Closed film bags of flour, rice and pulses, up to 1.5 kg, are to be lifted by one suction cup at 0.6 bar below atmosphere. The film is loose and wrinkled, and the bag's top slopes by up to 8°. The cup must pull 40 N.

It fits by hand over a plastic adapter. From the adapter's shoulder, the datum, this has a spigot 24 mm in diameter and 2.7 mm long, a bead 28.5 mm in diameter and 0.8 mm long, then a nose that tapers to 22 mm and ends 8 mm from the datum. Three slots across the nose's end, 3 mm wide and 2 mm deep, give six side openings that still draw air when film lies on it. The joint must be airtight without glue.

Cups stand at 75 mm pitch, so stay within 72 mm, and within 35 mm below the shoulder. A torn-off scrap must be easy to see among food. The hall is at 5 to 35 °C. 4,000 a year.

Film that wrinkles needs a lip that gives way locally. The skirt flares to 65 mm and ends in 12 petals, each backed by a 1.8 mm rib. Twelve small ribs inside keep the film from closing the air's way.

One inward fold between two 41.5 mm ridges, with walls of about 1.1 mm, lets the lip tilt; the 8° is to be tested. Film may be drawn up to the fold, so only its 29.8 mm inner circle counts: 697 mm² × 0.06 N/mm² = 41.8 N.

The neck is moulded with a 22.5 mm bore and 3.2 mm thick. On the spigot it is stretched by 7 % and squeezed by 16 %, which seals and holds it.

The material is blue silicone, hardness 50, pressed in a heated mould. A split ring forms the fold from outside, and the cured cup is soft enough to strip off the core.

CAD program (CadQuery, mm):

```python
"""Cup. Silicone, hardness 50. Origin: the face of the neck."""

import cadquery as cq

edge = 0.3  # how far the skirt runs past the lip before its petals are cut; also a margin for picking corners and edges
neck_d, neck_height = 35.5, 3
neck_bore, neck_wall = 22.5, 3.2  # as moulded; stretched 7 % on the spigot
ridge_d, fold_d, skirt_root_d, lip_d = 41.5, 32, 40.6, 65
first_ridge, fold, second_ridge = (4.8, 7), (8, 9.2), (11.2, 12.8)  # the depths between which each runs
skirt_root, cup_height = 13.2, 25
skirt_radius = 90  # the skirt flares like a trumpet
cup_wall, fold_slant = 1.1, 0.8  # the wall, and how far its inner corners lie along the axis from the outer ones
lip_edge = 0.75  # height of the lip's edge along the axis
cup_round, cup_fine_round = 0.9, 0.4
petal_count, petal_radius, notch_radius = 12, 7.8, 3.4
rib_width, rib_round, rib_blend, knee_round = 1.8, 0.4, 0.4, 1.5
rib_foot, rib_knee, rib_tip = (19.8, 13.7), (24.5, 15.6), (30.9, 23.6)  # radius and depth
cleat_width = 1.2  # ribs inside the skirt leave the air a way past the film
cleat_outline = [(19.8, 13.8), (25.6, 19.3), (23.6, 19.3), (19.8, 15.8)]  # radius and depth
petal_centre = lip_d / 2 - petal_radius
rim_d, rim_depth = lip_d + 2 * edge, cup_height + edge  # the skirt before its petals are cut


def corners(outline, *points):
    """The corners of an outline that lie at these points."""
    return [min(outline.Vertices(), key=lambda v: (v.Center() - cq.Vector(p)).Length) for p in points]


def revolved(outline):
    """The solid that an outline of radius and height makes around the axis."""
    return cq.Workplane("XZ").placeSketch(cq.Sketch().face(outline)).revolve(360, (0, 0, 0), (0, 1, 0))


def cup_outside():
    """Half the cup's outer body: neck, two ridges with the fold between them, and skirt."""
    neck, ridge, waist = neck_d / 2, ridge_d / 2, fold_d / 2
    heel, instep, root = (neck, 0), (neck, -neck_height), (skirt_root_d / 2, -skirt_root)
    first, second = [(ridge, -h) for h in first_ridge], [(ridge, -h) for h in second_ridge]
    valley, lip = [(waist, -h) for h in fold], (rim_d / 2, lip_edge - rim_depth)
    outline = (
        cq.Workplane()
        .polyline([lip, (rim_d / 2, -rim_depth), (0, -rim_depth), (0, 0), heel, instep, *first, *valley, *second, root])
        .radiusArc(lip, -skirt_radius)
        .close()
        .val()
    )
    outline = outline.fillet2D(cup_round, corners(outline, heel, *first, second[0]))
    return outline.fillet2D(cup_fine_round, corners(outline, instep, *valley, second[1]))


def cup_inside():
    """Half the room in the cup, one wall inside the outer body."""
    bore, ridge, waist, root = neck_bore / 2, ridge_d / 2 - cup_wall, fold_d / 2 - cup_wall, skirt_root_d / 2 - cup_wall
    first = [(neck_d / 2 - 2 * cup_wall, -neck_wall), (ridge, -first_ridge[0] - fold_slant / 2), (ridge, fold_slant - first_ridge[1])]
    valley = [(waist, fold_slant - fold[0]), (waist, -fold[1] - fold_slant)]
    second = [(root, -second_ridge[0] - fold_slant), (root, -skirt_root - fold_slant)]
    lip = (rim_d / 2, -rim_depth)
    outline = (
        cq.Workplane()
        .polyline([lip, (0, -rim_depth), (0, 0), (bore, 0), (bore, -neck_wall), *first, *valley, *second])
        .radiusArc(lip, -skirt_radius)
        .close()
        .val()
    )
    outline = outline.fillet2D(cup_round, corners(outline, *valley, *second))
    return outline.fillet2D(cup_fine_round, corners(outline, *first))


def petals():
    """The wavy edge of the skirt, seen along the axis."""
    return (
        cq.Sketch()
        .circle(petal_centre)
        .parray(petal_centre, 0, 360, petal_count)
        .circle(petal_radius)
        .reset()
        .clean()
        .vertices()
        .filter(lambda v: v.Center().Length < lip_d / 2 - edge)
        .fillet(notch_radius)
        .reset()
    )


def petal_rib():
    """The stiffener on the back of a petal, rooted in the outer body."""
    foot, knee, tip = ((r, -h) for r, h in (rib_foot, rib_knee, rib_tip))
    return (
        cq.Workplane("XZ", origin=(0, rib_width / 2, 0))
        .polyline([foot, (foot[0], tip[1]), tip, knee])
        .close()
        .extrude(rib_width)
        .edges(cq.selectors.NearestToPointSelector((knee[0], 0, knee[1])))
        .fillet(knee_round)
        .edges()
        .filter(lambda e: abs(e.Center().y) > rib_round and e.Center().x > foot[0] + edge and e.Center().z > tip[1] + edge)
        .fillet(rib_round)
    )


def cleat():
    """A rib inside the skirt."""
    return (
        cq.Workplane("XZ", origin=(0, cleat_width / 2, 0))
        .polyline([(r, -h) for r, h in cleat_outline])
        .close()
        .extrude(cleat_width)
    )


def around(rib, start_angle=0):
    """One copy of a rib for each petal."""
    shape = rib.val()
    return cq.Workplane().polarArray(0, start_angle, 360, petal_count).eachpoint(lambda loc: shape.moved(loc))


def cup_body():
    """The cup's outside, solid: ribs blended into the skirt, and the petals cut."""
    return (
        revolved(cup_outside())
        .union(around(petal_rib()))
        .faces("%REVOLUTION")  # the skirt
        .edges("not %CIRCLE")  # where the ribs meet it
        .fillet(rib_blend)
        .intersect(cq.Workplane().placeSketch(petals()).extrude(-rim_depth))
    )


result = cup_body().cut(revolved(cup_inside())).union(around(cleat(), 180 / petal_count))
```
